- Turns a gear motor's rotation into the pull that shuts an underwater gripper. One per gripper, 3,000 a year.
- Datum: the face that bears on the thrust bearing, z forward.
- Motor: 6 mm shaft with a flat 2.5 mm from its axis, ending at z -3.5. A thrust washer in front of the gearbox has its face at z -16.5. 220 rpm, 0.2 N m, up to 0.43 N m.
- Thrust bearing: bore 6 mm, from z 0 to 5; takes the pull of gripping.
- Push rod: stainless steel, internal thread M6 x 1, 26.5 mm long. It begins at z 6 with the jaws shut and moves 16.8 mm forward to open them. Its bore ends at z 35.5 when shut.
- Pull: up to 570 N when gripping, and 800 N at the motor's peak torque.
- The jaws must stay shut without power.
- Room: 14.4 mm diameter. Greased and dry.

The mating rod is stainless, so the screw is phosphor bronze, which runs on it in grease without galling. It is turned in one piece with its coupling, so there is no joint between coupling and thread to work loose.

At M6 x 1 the lead angle is atan(1 / (π x 5.35)) = 3.4°. Friction is worth about 8°, so the load can't turn the screw back.

The thread ends at z 30.5, which leaves 7 mm engaged with the jaws fully open. Seven turns offer about 64 mm², so 800 N presses them with 12.5 MPa. The weakest section is the 4.6 mm relief behind the thread: 800 / 16.6 = 48 MPa of tension, with up to 430 / 19.1 = 23 MPa of twist on top.

The coupling is 12.8 mm across. Its front shoulder bears on the thrust bearing, and its rear end meets the gearbox's washer with 0.1 mm of play, which takes the push of opening. It is reamed for the 6 mm shaft, and an M3 set screw bears on the shaft's flat.

The model, in FreeCAD:

```python
"""Lead screw. Here the face that bears on the thrust bearing lies at z -64."""

import FreeCAD as App
import Part
from FreeCAD import Vector

THRUST_Z = -64
SCREW_TIP = -33.5
LEAD_SCREW = [(3, -80.4), (6.1, -80.4), (6.4, -80.1), (6.4, THRUST_Z), (2.99, THRUST_Z), (2.99, -59), (2.3, -59), (2.3, -57), (2.99, -57),
              (2.99, SCREW_TIP - 0.7), (2.3, SCREW_TIP), (0, SCREW_TIP), (0, -66.4), (2.9, -66.4), (2.9, -67), (3, -67)]  # M6, self-locking
SET_SCREW_Z = -73


def turned(profile):
    """A profile of (radius, z), revolved about Z."""
    points = [Vector(r, 0, z) for r, z in profile]
    face = Part.Face(Part.makePolygon([*points, points[0]]))
    return face.revolve(Vector(0, 0, 0), Vector(0, 0, 1), 360)


# M3 set screw, through the wall into the bore; threads are drawn at the major diameter
set_screw_hole = Part.makeCylinder(3 / 2, 1 + 4.6, Vector(6.4 + 1, 0, SET_SCREW_Z), Vector(-1, 0, 0))

result = turned(LEAD_SCREW).cut(set_screw_hole)
Part.show(result)
```
